Two horizontal chassis plates of a delivery robot lie 134 mm apart, face to face. Between them, upright supports stand in pairs, and each holds one end of a suspension pivot pin. Design that support, which also ties the plates together. Each plate has one 5.5 mm hole on its centreline.

The pin's axis is 36 mm above the lower plate. Its end is a spigot 11.95 mm across and 9.7 mm long behind a 16 mm shoulder, with an M6 thread and an 18 mm washer to draw the support against the shoulder. With the wheel overhung, one support sees up to 650 N vertically and 240 N fore and aft under braking. We need 4,000 a year, for dry indoor use.

At 4,000 a year, a piece that is only sawn and drilled beats a milled bracket. I use 20 x 10 mm flat bar in 6061-T6, cut to 134 mm. The 10 mm thickness exceeds the spigot's length by 0.3 mm, so the washer clamps the bar and not the end of the pin. The 20 mm width gives the 18 mm washer a full seat.

The wide side lies fore and aft, where braking bends the bar. With 240 N at 36 mm height on a span of 134, the moment is 6.3 N m. Through the reamed 12 mm hole that gives about 12 MPa. The vertical 650 N on the 4 mm left at each side of the hole adds about 8 MPa.

Each end has an M5 thread 15 mm deep, three diameters, as it is in aluminium. Reaming and tapping in one jig keeps the hole's height equal across a pair, so the pin lies level.

The part in CadQuery (millimetres):

```python
"""Rocker strut."""

import cadquery as cq

BOTTOM_Z, DECK_Z, PLATE = 30, 168, 4  # undersides of the chassis plates
BOTTOM_TOP = BOTTOM_Z + PLATE
PITCH = {3: 0.5, 4: 0.7, 5: 0.8, 6: 1, 8: 1.25, 10: 1.5}
POST_H = DECK_Z - BOTTOM_TOP
ROCKER_Z = 70
PIN_SPIGOT = 12
STRUT_W, STRUT_T, STRUT_TAP = 20, 10, 15


def blind_thread(d, deep):
    """A tapped hole with its tap drill, which goes three pitches deeper."""
    core, end = round(d - PITCH[d], 1), deep + 3 * PITCH[d]
    return (
        cq.Workplane("XZ")
        .polyline([
            (0, 0),
            (d / 2, 0),
            (d / 2, deep),
            (core / 2, deep),
            (core / 2, end),
            (0, end + 0.3 * core),
        ])
        .close()
        .revolve(360, (0, 0), (0, 1))
    )


def make_rocker_strut():
    pin_hole = (
        cq.Workplane("YZ", origin=(0, 0, ROCKER_Z - BOTTOM_TOP))
        .circle(PIN_SPIGOT / 2)
        .extrude(STRUT_T, both=True)
    )
    thread = blind_thread(5, STRUT_TAP)
    return (
        cq.Workplane("XY")
        .box(STRUT_T, STRUT_W, POST_H, centered=(True, True, False))
        .cut(pin_hole)
        .cut(thread)
        .cut(thread.mirror("XY", (0, 0, POST_H / 2)))
    )


result = make_rocker_strut()
```
